Two uprights hold the head of a vertical drive above a measuring machine's carriage, one on each side of a 90 mm square ram; 60 are needed a year. From the lower plate's top, the ram's cap rises to 1540 mm and then needs 20 mm for a rubber stop under the head. The plates above and below have two 9 mm holes per upright, 40 mm apart front to back, and from the ram's axis the uprights have between 55 and 110 mm of width each. A belt tensioned to 820 N pulls the head down 80 mm behind the uprights' middle, the head weighs about 8 kg, and the carriage accelerates sideways at 0.8 m/s².

The cap's 1540 mm plus 20 mm for the stop makes each post 1560 mm long. Strength is no issue, so stiffness picks the section: a slotted 40 x 80 mm aluminium profile, bought by the length and sawn.

The 80 mm side runs front to back, because the belt's 820 N, 80 mm behind the posts, bends them that way with 66 Nm. With about 1.0 x 10⁶ mm⁴ per post the head leans back 0.6 mm. Turned the other way, the profile would lean nearly four times as far. Sideways, 8 kg at 0.8 m/s² moves the head about 0.2 mm at most.

The profile's two core holes lie 40 mm apart and match the plates. They are tapped M8, 24 mm deep, at both ends, so no brackets are needed. The posts are anodised; at about 7 kg each they add little to the carriage.

The part in build123d (millimetres):

```python
"""Tower post. It stands on the lower plate at z = 0; its x, along the 80 mm side, runs front to back in the machine."""

from itertools import product as combinations
from build123d import *

RIGHT, BACK, UP = Vector(1, 0, 0), Vector(0, 1, 0), Vector(0, 0, 1)
DOWN = -UP
CUT = Mode.SUBTRACT
POST_L = 1560
PROFILE, PROFILE_WALL, SLOT_W, SLOT_LIP, SLOT_ROOM, SLOT_DEPTH, CORE_D = 40, 6, 8, 4, 19, 12, 6.8


def pm(a):
    return -a, a


def middle(span):
    return (span[0] + span[1]) / 2


def grid(x, y, z):
    """All points that the given values, or lists of values, make."""
    return [Vector(p) for p in combinations(*(v if isinstance(v, (tuple, list, range)) else (v,) for v in (x, y, z)))]


def frame(origin, z=UP, x=None):
    return Plane(origin=origin, x_dir=x, z_dir=z).location


def rounds(d, span, places=(Pos(),), mode=Mode.ADD):
    """Cylinders from span[0] to span[1] along the z of each place."""
    with Locations(*(p * Pos(0, 0, middle(span)) for p in places)):
        Cylinder(d / 2, abs(span[1] - span[0]), mode=mode)


def bores(d, depth, way, points):
    """Flat-ended holes into the face that looks along way."""
    rounds(d, (-depth, 0), [frame(p, way) for p in points], CUT)


def outline(points):
    return Face(Wire.make_polygon([Vector(p) for p in points]))


def rounded(face, radius, points=None):
    """The face with its corners, or those nearest to the points, rounded."""
    corners = face.vertices()
    return face.fillet_2d(radius, [corners.sort_by_distance(Vector(p))[0] for p in points] if points else corners)


def prism(face, axis, span, mode=Mode.ADD):
    """A section drawn in (y, z), (x, z) or (x, y), run along x, y or z over span."""
    plane, way = {"x": (Plane.YZ, RIGHT), "y": (Plane.XZ, BACK), "z": (Plane.XY, UP)}[axis]
    extrude(Pos(way * span[0]) * (plane * face), span[1] - span[0], dir=way, mode=mode)


def disc(d, at=(0, 0)):
    return Pos(*at) * Face(Wire.make_circle(d / 2))


def oblong(x, y, radius=0):
    face = outline([(x[0], y[0]), (x[1], y[0]), (x[1], y[1]), (x[0], y[1])])
    return rounded(face, radius) if radius else face


def less(face, *others):
    return face.cut(*others).faces()[0]


def profile_section(cells):
    """40 series profile, slot 8, one or two cells wide along x."""
    half = PROFILE / 2
    lip, floor = half - SLOT_LIP, half - SLOT_DEPTH
    side = [(SLOT_W / 2, half), (SLOT_W / 2, lip), (SLOT_ROOM / 2, lip), (SLOT_ROOM / 2, lip - 4), (SLOT_ROOM / 2 - 4, floor)]
    groove = outline(side + [(-x, y) for x, y in side[::-1]])
    xs = (0,) if cells == 1 else pm(half)
    grooves = [Pos(x, 0) * groove.rotate(Axis.Z, a) for x in xs for a in (0, 180)]
    grooves += [Pos(xs[0], 0) * groove.rotate(Axis.Z, 90), Pos(xs[-1], 0) * groove.rotate(Axis.Z, -90)]
    hollow = [oblong(pm(8), pm(half - PROFILE_WALL), 1)] if cells == 2 else []
    return less(oblong(pm(cells * half), pm(half), 3), *grooves, *hollow, *(disc(CORE_D, (x, 0)) for x in xs))


with BuildPart() as post:
    prism(profile_section(2), "z", (0, POST_L))
    for z, way in ((0, DOWN), (POST_L, UP)):
        bores(8, 24, way, grid(pm(PROFILE / 2), 0, z))  # M8

result = post.part
```
